Stones get between the wheels and the side plates of an underwater crawler's tracks. A guard along each edge of the rubber belt, on its inner face, has to keep them out.

- The belt is 112 mm wide; wheel rims reach 47 mm from its middle.
- The belt's inner face follows four wheels: radius 55 at (0, 0), 51 at (550, 4), 49 at (514, -67) and 49 at (82, -67), in mm.
- The belt bends about a cord 2.7 mm under that face, which is 1,512 mm long.
- The guard travels with the belt and is joined to it for life. It must add next to no bending stiffness.
- Silt, sand, fresh and salt water.
- 160 a year.

Because it bends with the belt, the guard is natural rubber too, which can be cold-vulcanised to it. It is a flat closed loop cut by laser from 5 mm sheet, in the belt's running shape, so it needs no mould and no joint. Its 5 mm leaves 4 mm to the wheel rims.

It stands 11 mm high. A plain strip of that height would be squashed at every wheel, so 100 notches are cut from its free edge, 15.1 mm apart, leaving a spine of 2.5 along the belt.

The smallest wheel sets their width. There the free edge runs at radius 38 while the cord runs at 51.7, so each pitch shrinks from 15.1 to 15.1 × 38 / 51.7 = 11.1 mm. That is 4.0 mm, and the notch is 4.5 wide at its mouth, narrowing to 2 at its floor. Round the wheels the notches that were cut on the loop's straight runs, about three quarters of them, nearly close, so few gaps are left where stones would be drawn in.

CAD program (build123d, mm):

```python
"""Belt skirt: the guard along one edge of the belt. The wheel of radius 55, the brief's (0, 0), stands at (280, 136) here, and x runs the other way, from the other wheels toward it."""

import math
from build123d import *

WEB = 5
LUGS = 50
FIRST_LUG = 14
LUG_H = 15
SKIRT_H, SKIRT_T = 11, 5
SKIRT_NOTCH, SKIRT_SPINE = (4.5, 2), 2.5  # widths at its mouth and floor: they close round the wheels, so that the skirt adds no stiffness
ROAD_R, IDLER_R, SPROCKET_R = 49, 51, 55
ROAD_Z, AXIS_Z = ROAD_R + WEB + LUG_H, 136
IDLER_Z = AXIS_Z + SPROCKET_R - IDLER_R
ROAD_Y = (-234, -72, 70, 198)
IDLER_Y = -270
DRIVE_Y = 280
TEETH = 12


def tangents(circles):
    """The outward normal's angle on the straight from each circle to the next, anticlockwise."""
    return [math.atan2(b[1] - a[1], b[0] - a[0]) - math.acos((a[2] - b[2]) / math.dist(a[:2], b[:2])) for a, b in zip(circles, circles[1:] + circles[:1])]


def rim_point(circle, angle, grow=0):
    return (circle[0] + (circle[2] + grow) * math.cos(angle), circle[1] + (circle[2] + grow) * math.sin(angle))


def wrapped(circles, grow=0):
    """The face inside a band laid round circles."""
    normals = tangents(circles)
    with BuildSketch() as face:
        with BuildLine():
            for k, circle in enumerate(circles):
                come, go = normals[k - 1], normals[k]
                ThreePointArc(*(rim_point(circle, a, grow) for a in (come, come + (go - come) % math.tau / 2, go)))
                Line(rim_point(circle, go, grow), rim_point(circles[(k + 1) % len(circles)], go, grow))
        make_face()
    return face.sketch


BELT_WHEELS = [(IDLER_Y, IDLER_Z, IDLER_R), (ROAD_Y[0], ROAD_Z, ROAD_R), (ROAD_Y[-1], ROAD_Z, ROAD_R), (DRIVE_Y, AXIS_Z, SPROCKET_R)]
BELT_NORMALS = tangents(BELT_WHEELS)
BELT_WRAPS = [(BELT_NORMALS[k] - BELT_NORMALS[k - 1]) % math.tau for k in range(4)]
BELT_RUNS = [math.dist(rim_point(BELT_WHEELS[k], BELT_NORMALS[k]), rim_point(BELT_WHEELS[(k + 1) % 4], BELT_NORMALS[k])) for k in range(4)]
BELT_INSIDE = sum(BELT_RUNS) + sum(wheel[2] * wrap for wheel, wrap in zip(BELT_WHEELS, BELT_WRAPS))
BELT_PITCH = (BELT_INSIDE - math.tau * SPROCKET_R) / (LUGS - TEETH)
CORD = TEETH * BELT_PITCH / math.tau - SPROCKET_R  # depth of the cord, and so of the pitch line, under the inner face


def on_belt(along):
    """A place on the belt's inner face, y pointing outward, at a distance along the pitch line from the top of the idler."""
    for wheel, normal, wrap, run in zip(BELT_WHEELS, BELT_NORMALS, BELT_WRAPS, BELT_RUNS):
        along -= wrap * (wheel[2] + CORD)
        if along <= run:
            angle = normal + min(along, 0) / (wheel[2] + CORD)
            return Pos(*rim_point(wheel, angle)) * Rot(0, 0, math.degrees(angle) - 90) * Pos(-max(along, 0), 0)
        along -= run


def belt_places(count, shift=0):
    """Evenly spaced places round the belt, that many pitches on from the first lug."""
    return [on_belt((FIRST_LUG + (shift + k * LUGS / count) * BELT_PITCH) % (LUGS * BELT_PITCH)) for k in range(count)]


NOTCH_PLACES = belt_places(2 * LUGS, 1 / 4)


def taper(base, tip, y0, y1, mode=Mode.ADD):
    """A trapezium from its base at y0 to its tip at y1; its flanks run on past the base, into what it stands on."""
    foot, root = y0 - math.copysign(2, y1 - y0), base + 2 * (base - tip) / abs(y1 - y0)
    outline = [(-root / 2, foot), (root / 2, foot), (tip / 2, y1), (-tip / 2, y1)]
    Polygon(*outline[::1 if y1 > y0 else -1], align=None, mode=mode)


with BuildPart() as skirt:
    with BuildSketch():
        add(wrapped(BELT_WHEELS))
        add(wrapped(BELT_WHEELS, -SKIRT_H), mode=Mode.SUBTRACT)
        with Locations(*NOTCH_PLACES):
            taper(*SKIRT_NOTCH, -SKIRT_H, -SKIRT_SPINE, Mode.SUBTRACT)
    extrude(amount=SKIRT_T, dir=(0, 0, 1))

result = skirt.part
```
